Operators push steel and stainless sheets, 1 to 3 mm thick, from a roller table onto the support arms of a shear, and this part finishes the outer end of each arm so that a slightly drooping edge climbs on without a catch or a scratch. The arm's end face is 60 mm wide and 40 mm high, with its top at sheet level; two M5 threads, 16 mm deep, lie 25 mm below the top and 15.5 mm either side of the middle, and a T-slot 17 mm deep opens 14 mm to one side, left or right, from which a sliding stop must not escape. Someone may lean on the tip with 800 N. At five arms a machine, 300 are needed a year.

Sheets touch this part first, so it is acetal: softer than any sheet, slippery, and untroubled by damp. At 300 a year it is milled from a block; a mould would not pay.

The cap covers the arm's end, 60 x 40 mm, and so closes the T-slot on whichever side it lies. Being symmetrical, one shape fits all five arms.

It stands out 28 mm. Over the first 16 mm the top rises by 5 mm, about 17°, and lifts a sheet edge that arrives up to 5 mm low. The front corners taper by the same amount.

Two countersunk M5 screws hold it from the front, with heads flush. If 800 N acts at the outermost edge, the cap tips about its lower edge and pulls on the screws with 800 x 28 / 15 = 1.5 kN. That presses each head on the acetal with about 10 N/mm², which it bears.

The model, in CadQuery:

```python
"""End cap. y = 0 is the arm's end face, z = 0 the arm's underside, 40 below sheet level; TABLE_Z, DECK_Z and the holes' 895 are heights above the floor."""

import cadquery as cq


def spaced(count, pitch):
    return [(k - (count - 1) / 2) * pitch for k in range(count)]


CLEAR = {3: 3.4, 4: 4.5, 5: 5.5, 6: 6.6, 8: 9, 10: 11, 12: 13.5}
TABLE_Z, DECK_Z, DECK_T = 920, 890, 10
ARM_W = 60
ARM_Z = DECK_Z - DECK_T
END_CAP_L, END_CAP_LEAD, END_CAP_HOLES = 28, (16, 5), [(x, 895) for x in spaced(2, 31)]


def countersink(body, m, face, places):
    """Clearance holes for ISO 10642 screws."""
    return body.copyWorkplane(face).pushPoints(places).cskHole(CLEAR[m], 2 * 1.12 * m, 90)


(run, fall), half, top = END_CAP_LEAD, ARM_W / 2, TABLE_Z - ARM_Z
cap = (
    cq.Workplane("XY")
    .polyline([(-half, 0), (-half, run - END_CAP_L), (fall - half, -END_CAP_L), (half - fall, -END_CAP_L), (half, run - END_CAP_L), (half, 0)])
    .close()
    .extrude(top)
)
lead = (
    cq.Workplane("YZ")
    .polyline([(-END_CAP_L, top - fall), (run - END_CAP_L, top), (-END_CAP_L, top)])
    .close()
    .extrude(ARM_W, both=True)
)
cap = cap.cut(lead)  # leads the sheet on

result = countersink(cap, 5, cq.Workplane("XZ", origin=(0, -END_CAP_L, 0)), [(x, z - ARM_Z) for x, z in END_CAP_HOLES])
```
